- Closes a port in a watertight box, and holds a gearmotor, its output bearing and its shaft seal on one axis.
- Datum: the box's flat outer face. The port is 43 mm in diameter; four screw bosses, 7.4 mm wide with a 0.7 mm fillet round the foot, stand 12 mm proud at ±31 and ±22 mm from the axis, for 3.5 mm screws.
- The motor hangs on a steel plate, 48 mm in diameter and 1.5 mm thick, which lies on the datum. Four screw heads, 5.6 mm wide and 2.4 mm high, stand on it on a 36 mm circle.
- Shaft: 16 mm collar up to 19 mm out; 608 bearing from 20.5 to 27.5 mm; 8 × 16 × 7 seal from 30 mm.
- From 30 mm out it must pass a 22.3 mm bore.
- A gear 48 mm out loads the shaft with 122 N at peak; motor torque up to 1.4 N m.
- Pool water, 4 m deep.
- 80,000 a year.

The carrier is one moulding in PP-GF30, since both seats must share an axis and stay stiff. The bearing takes about 122 × 48 / 24 = 244 N. At the root of the 28 mm tube that gives 4 to 5 MPa.

Moulding alone will not hold a bearing fit, so the seat is bored to 22.02 mm afterwards. It is longer than the bearing, and the outer ring floats in it. The seal sits in a nose of 22 mm.

The flange is 77 × 63 mm. A 2.5 mm O-ring lies in a groove 1.95 mm deep, squeezed 22%, outside the motor plate and inside the four screws. So no screw passes from wet to dry. At 4 m the water presses the carrier on with about 95 N.

A 1.5 mm recess takes the plate, and four pockets take its screw heads. They stop the motor from turning: 1.4 N m is only 19 N a head. Caps over the box's bosses carry the carrier's own screws. A bevel of 0.8 mm at 45° opens their mouths to 9.4 mm, which clears the fillets at the bosses' feet, 8.8 mm across, by 0.3 mm all round. Sharp 7.8 mm mouths would land on those fillets and hold the carrier about 0.2 mm off the box: the O-ring would then be squeezed only 14%, not 22%, and the motor plate would lie loose.

The model, in CadQuery:

```python
"""Motor carrier. Holds a gearmotor's plate, its 608 bearing and an 8 x 16 x 7 lip seal; z = 0 is the motor's face."""

import math
import cadquery as cq

WALL = 2.5
DRAFT = 0.7
CLEAR = {2.9: 3.4, 3.5: 4.2, 4.2: 5.0}
BOSS = {2.9: 6.0, 3.5: 7.2, 4.2: 8.4}
BOX_X = 108
CARRIER_THICK = 4
CARRIER_EAR_X = 120
CARRIER_EARS = [(u, v) for u in (-31, 31) for v in (-22, 22)]
NOSE_D = 22
GEARMOTOR_PCD = 36
PLATE_D = 48
PLATE_THICK = 1.5
BEARING_X = 128.5
SEAL_X = 138
BEARING_WIDTH = 7


def polar(r, degrees):
    return r * math.cos(math.radians(degrees)), r * math.sin(math.radians(degrees))


def spin(profile):
    """Revolves corners (r, z) about the upright axis."""
    return cq.Workplane("XZ").polyline(profile).close().revolve(360, (0, 0, 0), (0, 1, 0))


GEARMOTOR_SCREWS = [polar(GEARMOTOR_PCD / 2, 45 + 90 * k) for k in range(4)]
CARRIER_SEAT_D, CARRIER_SEAT = 22.02, (BEARING_X - BOX_X - 0.5, BEARING_X - BOX_X + BEARING_WIDTH + 0.8)  # bored after moulding; the outer ring floats in it

(start, end), seal, ear, heads = CARRIER_SEAT, SEAL_X - BOX_X, CARRIER_EAR_X - BOX_X, PLATE_THICK + 2.7

nose = spin([
    (0, 0), (14, 0), (13.65, seal - 0.2), (NOSE_D / 2, seal - 0.2),
    (NOSE_D / 2 - 0.08, seal + 6.3), (NOSE_D / 2 - 0.7, seal + 7), (0, seal + 7),
]).edges(cq.selectors.RadiusNthSelector(-2)).fillet(1)

bore = spin([
    (0, -1), (11.5, -1), (11.3, start - 0.8), (CARRIER_SEAT_D / 2, start), (CARRIER_SEAT_D / 2, end),
    (7, end), (7, seal), (7.97, seal), (7.97, seal + 6.4), (8.5, seal + 7), (0, seal + 7),
])

part = (
    cq.Workplane("XY")
    .placeSketch(cq.Sketch().rect(77, 63).vertices().fillet(9.5))
    .extrude(CARRIER_THICK, taper=1)
    .pushPoints(CARRIER_EARS).circle(12.8 / 2).extrude(ear + WALL, taper=1)
    .pushPoints(GEARMOTOR_SCREWS).circle(10.8 / 2).extrude(heads + WALL, taper=1)
    .union(nose)
    .cut(bore)
)

part = part.cut(cq.Workplane("XY").circle(29.3).circle(25.9).extrude(1.95))
part = part.cut(cq.Workplane("XY").circle((PLATE_D + 0.2) / 2).extrude(PLATE_THICK))
part = part.cut(cq.Workplane("XY").pushPoints(GEARMOTOR_SCREWS).circle(5.9 / 2).extrude(heads, taper=DRAFT))

ears = cq.Workplane("XY").pushPoints(CARRIER_EARS)
part = part.cut(ears.circle((BOSS[3.5] + 0.6) / 2).extrude(ear, taper=DRAFT))
part = part.cut(ears.circle((BOSS[3.5] + 2.2) / 2).extrude(1, taper=45))  # bevels of 0.8, which clear the fillets at the bosses' feet
part = part.cut(ears.circle(CLEAR[3.5] / 2).extrude(ear + WALL))

result = part
```
